Three wires leave a servo through its end wall. We need the piece that closes the opening round them and keeps them from kinking or chafing at the edge.

Datum: the wall's outer face and the plane of the wires. The wires lie side by side, each 1.3 mm in diameter. The opening is 6.0 wide and 2.6 high, centred on them, in a wall 1.2 thick. It is a notch in the lower housing, open at the top, where the metal case closes it. Behind the wall there is room 8.0 wide and 1.2 deep, its floor level with the opening's, 1.3 below the wires. The housing's underside is 2.1 below the wires, and nothing may hang lower.

The lead gets tugged and bent in use, and there may be grease about. It has to pass through a panel cut-out with the servo, so keep what stands outside short and soft. 10,000 a year.

The housing shuts on this part like a clamp, so the rubber is made too big on purpose. The neck is 6.4 × 3.0 in a 6.0 × 2.6 opening. Squeezed by 0.4 each way, it fills the notch and grips the wires.

The neck is 1.2 long, equal to the wall, with a 0.8 rim on each side. The rims are 7.6 wide, so a pull in either direction meets the wall; the inner one fits the 8.0 room. They are no higher than the neck, because the inner one has no height to spare: the floor behind the wall is 1.3 below the wires and already presses on it. The outer one's lowest point is 1.5 below the wires, inside the 2.1 allowed.

Outside, a nose tapers from 6.6 to 5.6 wide and ends 4 mm from the wall, so the wires bend gradually.

One slot, 3.9 × 1.3, takes all three wires side by side. NBR stands grease. It is compression moulded, parted in the wires' plane, with a sliding blade for the slot.

CAD program (CadQuery, mm):

```python
"""Grommet. The case's outer face is at x = 0, the wires' plane at z = 0. The lower housing's notch and the metal case squeeze its neck onto the wires."""

import cadquery as cq

WALL = 1.2
GROMMET_W, GROMMET_H, GROMMET_RIM, GROMMET_NOSE, GROMMET_SQUEEZE = 6, 2.6, 0.8, 4, 0.4
WIRE_D = 1.3

height = GROMMET_H + GROMMET_SQUEEZE

neck = cq.Workplane("YZ").rect(GROMMET_W + GROMMET_SQUEEZE, height).extrude(WALL)

rim = (
    cq.Workplane("YZ")
    .workplane(offset=-GROMMET_RIM)
    .rect(GROMMET_W + 2 * GROMMET_RIM, height)
    .extrude(GROMMET_RIM)
    .edges("|X")
    .fillet(0.5)
)

nose_root = cq.Sketch().rect(GROMMET_W + 0.6, height).vertices().fillet(1)
nose_tip = cq.Sketch().rect(GROMMET_W - 0.4, height).vertices().fillet(1.2)
nose = (
    cq.Workplane("YZ")
    .workplane(offset=-GROMMET_NOSE)
    .placeSketch(nose_tip, nose_root.moved(cq.Location(cq.Vector(0, 0, GROMMET_NOSE - GROMMET_RIM))))
    .loft(ruled=True)
)

wires = cq.Workplane("YZ").slot2D(3 * WIRE_D, WIRE_D).extrude(GROMMET_NOSE, both=True)

result = (
    neck.union(rim)
    .union(rim.translate((WALL + GROMMET_RIM, 0, 0)))
    .union(nose)
    .cut(wires)
)
```
